- Front cover of a tilting camera ball under an aircraft. It holds the window and comes off to reach the camera.
- Datum: the ball's centre; y negative toward the lens.
- Ball: radius 48 mm, sides cut flat at x = ±32, open at y = -24, 2 mm walls. Pilot holes for 2.2 x 9.5 mm tapping screws at z = ±34.
- The ball turns between fixed cheeks at x = ±33.
- Lens: 24 mm across, its front at y = -38.
- Window: glass, 30 mm across and 2 mm thick, bonded.
- Load: air and light knocks. Outdoors, dust and spray from grass.
- 40 a year.

The cap must continue the ball's shape, hold the glass in front of the lens and come off with two screws. Sintered PA12 makes sphere, lugs and screw seats in one piece without a mould, and black paint keeps stray light down.

It keeps the 48 mm radius and the flats at ±32, so 1 mm stays to each cheek. The front is cut flat at y = -44. There the face is 38 mm across, which leaves a 4 mm rim round the window's 30.3 mm seat. The seat is 2.5 mm deep, so the glass sits below the rim and is spared from knocks. Behind it a 26 mm opening clears the 24 mm lens, which ends 3.5 mm short of the seat.

The shell is 2 mm thick, and 4 mm at the front. Two lugs reach 3 mm into the ball and locate the cap. The screw heads sit in 4.6 mm wells.

CAD program (CadQuery, mm):

```python
"""Ball cap."""

import math
import cadquery as cq

GLUE = 0.1
TAPPING_CLEAR = 2.4
BALL_R = 48
BALL_FLAT = 32
BALL_WALL = 2
BALL_SEAM = -24
WINDOW_Y = -44
WINDOW_D = 30
CAP_SCREW_Z = (-34, 34)
CAP_SCREW_Y = BALL_SEAM - 3


def block(x0, x1, y0, y1, z0, z1):
    return (
        cq.Workplane("XY")
        .box(abs(x1 - x0), abs(y1 - y0), abs(z1 - z0))
        .translate(((x0 + x1) / 2, (y0 + y1) / 2, (z0 + z1) / 2))
    )


cap = cq.Workplane("XY").sphere(BALL_R).intersect(
    block(-BALL_FLAT, BALL_FLAT, WINDOW_Y, BALL_SEAM, -60, 60)
)

hollow = cq.Workplane("XY").sphere(BALL_R - BALL_WALL).intersect(
    block(BALL_WALL - BALL_FLAT, BALL_FLAT - BALL_WALL, WINDOW_Y + 4, BALL_SEAM, -60, 60)
)
for z in CAP_SCREW_Z:
    hollow = hollow.cut(block(-4, 4, WINDOW_Y, 0, z - math.copysign(4, z), 2 * z))
cap = cap.cut(hollow)

seats = cq.Workplane("XZ", origin=(0, CAP_SCREW_Y, 0)).pushPoints([(0, z) for z in CAP_SCREW_Z])
cap = cap.cut(seats.circle(TAPPING_CLEAR / 2).extrude(-4, combine=False))
cap = cap.cut(seats.circle(4.6 / 2).extrude(20, combine=False))

for way in (-1, 1):  # two lugs locate it in the ball
    cap = cap.union(
        block(way * (BALL_FLAT - BALL_WALL - GLUE), way * (BALL_FLAT - 2 * BALL_WALL), BALL_SEAM - 3, BALL_SEAM + 3, -15, 15)
    )
    cap = cap.union(
        block(way * (BALL_FLAT - 1), way * (BALL_FLAT - 2 * BALL_WALL), BALL_SEAM - 3, BALL_SEAM - GLUE, -15, 15)
    )

window = cq.Workplane("XZ", origin=(0, WINDOW_Y, 0))
cap = cap.cut(window.circle((WINDOW_D + 0.3) / 2).extrude(-2.5, combine=False))
cap = cap.cut(window.circle((WINDOW_D - 4) / 2).extrude(-6, combine=False))

result = cap
```
